Four of these carry a drone's spray tank on two round bars; we need 2,000 a year. Each is the upper half of a clamp.

Datum: the axis of the bar, which is 18 mm in diameter and level.

- The tank's flat underside rests 5 mm above the axis. Its M4 thread opens downward 26 mm inboard.
- Above that face the tank's flank stands 11 mm from the axis, with a rounded lower edge. The pocket under the tank is 28 mm wide and ends 40 mm inboard.
- The lower clamp half has 3.4 mm holes 15 mm either side of the axis, for M3 screws that come up from below.

In a 5 g landing the tank presses down with 196 N at its screw, and the bar pulls outward with up to about 190 N. The clamp must not creep along the bar as the machine shakes. Drips of pesticide run over it.

The load sits 26 mm to one side of the bar, so this is a saddle with a stiff tongue. It is milled from 6061-T6 flat bar as one side profile, 12 mm wide, then drilled, tapped and anodised.

The tongue's top lies 5 mm above the axis, flat against the tank. Its underside stops 0.4 mm above the axis, so the two halves never touch and the screws really squeeze the bar. That leaves 4.6 mm of metal. Where the tongue meets the ring, 196 N x 15 mm = 2.9 N m on 12 x 4.6² / 6 = 42 mm³ gives 70 MPa; the bar's pull adds 3, and 10 more in bending, as the tank holds the tongue by its top face, 2.3 mm above mid-thickness. The inboard M3 screw also pulls the tongue down, 4 mm from the same place. Tightened to 0.6 N m it pulls with about 1 kN (friction factor 0.2), and 4 N m on 42 mm³ is another 95 MPa. Together that makes 178 MPa, about two thirds of yield. Twice the torque would bring the tongue to yield, so the clamp screws get 0.6 N m and no more; at a friction of 0.15 the clamp then still resists 600 N along the bar.

The ring over the bar is only 2 mm thick. At the height of the tank's face it then passes the flank with 1.2 mm to spare. A 2.2 mm radius blends ring and tongue. The M3 threads are in this half, so both clamp screws and the tank's M4 go in from below.

CAD program (FreeCAD, mm):

```python
"""Tank hanger."""

import math
import FreeCAD as App
import Part
from FreeCAD import Vector

SIDES = (1, -1)
CLEAR = {3: 3.4, 4: 4.5, 5: 5.5, 6: 6.6}  # clearance holes of metric screws
SKID_D = 18
SKID_X = 247
SKID_Y = 280
LEG_LEAN = 20
CROSSBAR_Z = 193
CLAMP_LUG_T = 5
CLAMP_INSERT_X = 154
CLAMP_W = 12
CLAMP_BAND = 2
CLAMP_EAR = 15
CLAMP_END = 19
CLAMP_GAP = 0.4
CLAMP_BLEND = 2.2


def leg_point(z, end=1):
    """A point of the right skid's leg at height z; end is the sign of y."""
    lean = (z - SKID_D / 2) * math.tan(math.radians(LEG_LEAN))
    return Vector(SKID_X - lean, end * (SKID_Y - lean), z)


def hanger_arm():
    return leg_point(CROSSBAR_Z).x - CLAMP_INSERT_X


def clamp_half(reach, thick):
    """Half a clamp round the crossbar, with its ears; the tank lies toward -x."""
    ring = SKID_D / 2 + CLAMP_BAND
    bore_x = math.sqrt((SKID_D / 2) ** 2 - CLAMP_GAP ** 2)

    # blend between the ring and the top of the right ear
    blend_z = thick + CLAMP_BLEND
    blend_x = math.sqrt((ring + CLAMP_BLEND) ** 2 - blend_z ** 2)
    center = Vector(blend_x, 0, blend_z)
    on_ear = Vector(blend_x, 0, thick)
    on_ring = center * (ring / (ring + CLAMP_BLEND))
    toward = (on_ear - center) + (on_ring - center)
    middle = center + toward * (CLAMP_BLEND / toward.Length)

    def left(p):
        return Vector(-p.x, p.y, p.z)

    tank_low = Vector(-reach, 0, CLAMP_GAP)
    tank_top = Vector(-reach, 0, thick)
    end_top = Vector(CLAMP_END, 0, thick)
    end_low = Vector(CLAMP_END, 0, CLAMP_GAP)
    bore = Vector(bore_x, 0, CLAMP_GAP)
    curves = [
        Part.LineSegment(tank_low, tank_top),
        Part.LineSegment(tank_top, left(on_ear)),
        Part.Arc(left(on_ear), left(middle), left(on_ring)),
        Part.Arc(left(on_ring), Vector(0, 0, ring), on_ring),
        Part.Arc(on_ring, middle, on_ear),
        Part.LineSegment(on_ear, end_top),
        Part.LineSegment(end_top, end_low),
        Part.LineSegment(end_low, bore),
        Part.Arc(bore, Vector(0, 0, SKID_D / 2), left(bore)),
        Part.LineSegment(left(bore), tank_low),
    ]
    return Part.Face(Part.Wire([c.toShape() for c in curves]))


def hanger_side():
    return clamp_half(hanger_arm() + CLAMP_W / 2, CLAMP_LUG_T)


side = hanger_side().translated(Vector(0, -CLAMP_W / 2, 0))
hanger = side.extrude(Vector(0, CLAMP_W, 0))
hanger = hanger.cut(Part.makeCylinder(CLEAR[4] / 2, CLAMP_LUG_T, Vector(-hanger_arm(), 0, 0)))
for s in SIDES:
    hanger = hanger.cut(Part.makeCylinder(1.5, CLAMP_LUG_T, Vector(s * CLAMP_EAR, 0, 0)))

result = hanger
Part.show(result)
```
